On a flail head the carrier pushes against an upright back plate, 12 mm thick, which holds the pivot on which the head rolls. A brace is needed from this plate forward to the head's sloping shell, which at 237 mm above the ground is 88 mm ahead of the plate's front face and leans away from it with height. Two side plates stand 384 mm apart. The back plate's top edge is 245 mm high, and nothing may stand above it except a 28 mm spring seat, 150 mm right of the middle and 26 mm ahead of the plate. That spring presses down with up to 1.4 kN as the head rolls. Driving into a bank puts 8 kN on the back plate. One per machine makes 60 a year.

Pushing is the main load, and a flat plate lying in its direction takes it best. I cut the shelf by laser from 8 mm S355, 384 mm wide and 88 mm deep, so it fills the space between back plate, shell and both sides. It is welded along all four edges. The 8 kN push spreads over 384 x 8 mm and gives under 3 MPa.

Its top is flush with the back plate's edge, at 245 mm. The front edge is cut square and touches the shell with its lower corner. Since the shell leans away, an open groove of about 7 mm is left on top for the weld.

The spring bends the shelf. Taken as a strip 88 mm wide, less the seat's hole, that spans 88 mm, it sees 31 Nm from 1.4 kN, or 48 MPa. A 28.3 mm hole locates the seat, which is welded in.

The model, in build123d:

```python
"""Tower shelf. Braces the back plate against the shell.
x points to the left from the middle, y to the rear, z up from the ground; the back plate's front face is y = -394."""

from build123d import *

CUT = Mode.SUBTRACT
LASER_PLAY = 0.3  # a pin or tube in a laser-cut hole
ROLL_Z = 190
YOKE_H = 110
BALANCE = (-150, -420)
BALANCE_SEAT = (28, 24)
SHELL = [(-1043, 146), (-1043, 170), (-790, 360), (-592, 360), (-396, 140)]
TOWER_X = 200
TOWER_T = 8
TOWER_BACK = -382
TOWER_BACK_T = 12


def between(a, b, u):
    """The second coordinate of the line a-b where its first is u."""
    return a[1] + (b[1] - a[1]) * (u - a[0]) / (b[0] - a[0])


def pierce(plane, d, *points, depth=10):
    """Holes square to plane, depth to each side of it."""
    with BuildSketch(plane, mode=Mode.PRIVATE) as shape:
        with Locations(*points):
            Circle(d / 2)
    extrude(shape.sketch, amount=depth, both=True, mode=CUT)


def block(xs, ys, zs, r=0, mode=Mode.ADD):
    """A box between these limits; r rounds its upright edges."""
    with BuildSketch(Plane.XY.offset(zs[0]), mode=Mode.PRIVATE) as shape:
        with Locations((sum(xs) / 2, sum(ys) / 2)):
            RectangleRounded(xs[1] - xs[0], ys[1] - ys[0], r) if r else Rectangle(xs[1] - xs[0], ys[1] - ys[0])
    extrude(shape.sketch, amount=zs[1] - zs[0], mode=mode)


low = ROLL_Z + YOKE_H / 2 - TOWER_T
with BuildPart() as p:
    block((TOWER_T - TOWER_X, TOWER_X - TOWER_T), (between(SHELL[3][::-1], SHELL[4][::-1], low), TOWER_BACK - TOWER_BACK_T), (low, low + TOWER_T))
    pierce(Plane.XY.offset(low), BALANCE_SEAT[0] + LASER_PLAY, BALANCE)

result = p.part
```
